On a drone's landing gear, this joint connects a round skid, 16 mm in diameter, to a tube of 20 mm outside and 18 mm inside. The tube's axis meets the skid's at a right angle, and its end stands 13 mm from the skid's axis. Some tubes are legs, leaning 20.5° from upright across the skid, and others are level cross ties. One joint should serve both. A 2.9 mm tapping screw enters through the tube's wall 23 mm from the skid's axis. That axis runs 13 mm above the ground, which the joint should clear when unloaded. A hard landing on one end of the skid can put 320 N on a leg. The gear stands in wet grass, and 480 joints are needed a year.

One joint can serve legs and ties if it turns freely on the round skid before it is fixed. So I make a plain sleeve with a round stem at a right angle, and bond it at whatever angle the tube needs.

The sleeve is 30 mm long, with a 16.25 mm bore for adhesive and a 3.4 mm wall. At 23 mm outside it clears the ground by 1.5 mm. If the skid bends further, the sleeve lands and takes the leg's load straight down.

The stem has a 20 mm shoulder, flush with the tube, at 13 mm. A 17.75 mm spigot goes on to 40 mm with a tapered tip, so 27 mm lie inside the tube. A 2.3 mm pilot hole takes the screw. PA12 does not rust, and sintering needs no mould.

CAD program (CadQuery, mm):

```python
"""Gear tee."""

import cadquery as cq

PILOT = 2.3
TUBE_D = 20
TUBE_WALL = 1
SKID_D = 16
TEE_SHOULDER, TEE_SCREW = 13, 23

SPIGOT_D = TUBE_D - 2 * TUBE_WALL - 0.15

spigot = (
    cq.Workplane("XZ")
    .polyline([
        (0, 0),
        (TUBE_D / 2, 0),
        (TUBE_D / 2, TEE_SHOULDER),
        ((SPIGOT_D - 0.1) / 2, TEE_SHOULDER),
        ((SPIGOT_D - 0.1) / 2, 39),
        ((SPIGOT_D - 2) / 2, 40),
        (0, 40),
    ])
    .close()
    .revolve(360, (0, 0), (0, 1))
)
bore = cq.Workplane("YZ", origin=(-15, 0, 0)).circle((SKID_D + 0.25) / 2).extrude(30)
screw = cq.Workplane("XZ", origin=(0, TUBE_D / 2, TEE_SCREW)).circle(PILOT / 2).extrude(TUBE_D)

tee = (
    cq.Workplane("YZ", origin=(-15, 0, 0))
    .circle((SKID_D + 7) / 2)
    .extrude(30)
    .edges("%CIRCLE")
    .chamfer(1)
    .union(spigot)
    .cut(bore)
    .cut(screw)
)

result = tee
```
